A foam safety bumper wraps the nose of a 164 kg driverless vehicle and needs a firm backing on the frame, 200 a year. The bumper's aluminium back follows a bow of 731 mm radius for 14 degrees each side of the centre line, a 4 mm straight, then a corner of 106 mm radius round to 85 degrees; it spans 30 to 117 mm above the floor and lies flat against the backing. The steel frame plate below has its top at 29 mm, four M4 screws come in square to the curve at height 74, at 8 degrees on the bow and 55 degrees on the corners, and a lead passes at the centre at height 41. Contact comes at up to 0.2 m/s, through 52 mm of foam.

At 0.2 m/s the vehicle brings only 164 x 0.2² / 2 = 3.3 J, and the foam spreads it, so the backing needs the right curve more than it needs bulk. I use a strip of S235, 3 mm thick and 55 mm high, standing on the frame plate. Its top at 84 leaves 10 mm above the screw line.

The strip is laser-cut flat and rolled to the bow and both corners, which needs no form tool. It is welded from behind, because a bead on the front would hold the bumper's back off the face. The four M4 threads are tapped after welding, when the curve has settled; 3 mm gives about four turns, enough for screws that only hold the bumper on. A 12 mm hole at the centre lets the lead through.

The model, in CadQuery:

```python
"""Bumper rail."""

import math
import cadquery as cq

HALF_L = 350
END_R, CORNER_R = 750, 125
BUMPER_INSET, BUMPER_RAIL_H, BUMPER_RAIL_T, BUMPER_WAY = 19, 55, 3, (12, 41)  # the way for its lead: size and height
BUMPER_BOW, BUMPER_FLAT, BUMPER_END = 14, 4, 85  # the rail's bow and corners end at the first and last, in degrees, with a straight of the second's length between them
BUMPER_SCREW_Z, BUMPER_SCREW_BOW, BUMPER_SCREW_CORNER = 74, 8, 55  # the last two in degrees
BASE_Z = 25
BASE_T = 4
BASE_TOP = BASE_Z + BASE_T
SIDES = (-1, 1)


def heading(degrees):
    """The way that lies so far round from +Y toward +X."""
    return cq.Vector(math.sin(math.radians(degrees)), math.cos(math.radians(degrees)), 0)


BOW_CENTRE = cq.Vector(0, HALF_L - END_R, 0)
BUMPER_CENTRE = BOW_CENTRE + heading(BUMPER_BOW) * (END_R - CORNER_R) + heading(BUMPER_BOW + 90) * BUMPER_FLAT


def bumper_band(d0, d1):
    """The strip round the nose from d0 to d1 inside the body's outline, whose arcs are END_R and CORNER_R: the bow, then a short straight and a corner on each side."""
    sides = []
    for d in (d0, d1):
        knee = BOW_CENTRE + heading(BUMPER_BOW) * (END_R - d)
        corner = [BUMPER_CENTRE + heading(a) * (CORNER_R - d) for a in (BUMPER_BOW, (BUMPER_BOW + BUMPER_END) / 2, BUMPER_END)]
        sides.append([(p.x, p.y) for p in (knee, *corner)])
    (knee0, start0, mid0, end0), (knee1, start1, mid1, end1) = sides

    def left(p):
        return (-p[0], p[1])

    return (
        cq.Workplane("XY", origin=(0, 0, BASE_TOP))
        .moveTo(*left(end0))
        .threePointArc(left(mid0), left(start0))
        .lineTo(*left(knee0))
        .threePointArc((0, HALF_L - d0), knee0)
        .lineTo(*start0)
        .threePointArc(mid0, end0)
        .lineTo(*end1)
        .threePointArc(mid1, start1)
        .lineTo(*knee1)
        .threePointArc((0, HALF_L - d1), left(knee1))
        .lineTo(*left(start1))
        .threePointArc(left(mid1), left(end1))
        .close()
    )


def rail_spot(centre, r, degrees, side):
    """A screw's place on the bumper rail, so far round one of the outline's arcs, with Z pointing out."""
    p = centre + heading(degrees) * (r - BUMPER_INSET)
    return cq.Plane((side * p.x, p.y, BUMPER_SCREW_Z), (0, 0, 1), heading(side * degrees).toTuple())


BUMPER_SCREWS = [rail_spot(*spot, s) for s in SIDES for spot in ((BOW_CENTRE, END_R, BUMPER_SCREW_BOW), (BUMPER_CENTRE, CORNER_R, BUMPER_SCREW_CORNER))]
BUMPER_LEAD_AT = cq.Plane((0, HALF_L - BUMPER_INSET, BUMPER_WAY[1]), (0, 0, 1), (0, 1, 0))


def bore(part, places, d, depth=30):
    """Holes through a part, each along the Z of its place."""
    for place in places:
        part = part.cut(cq.Workplane(place).circle(d / 2).extrude(depth / 2, both=True))
    return part


part = bumper_band(BUMPER_INSET, BUMPER_INSET + BUMPER_RAIL_T).extrude(BUMPER_RAIL_H)
part = bore(part, [BUMPER_LEAD_AT], BUMPER_WAY[0], 10)
part = bore(part, BUMPER_SCREWS, 4, 10)

result = part
```
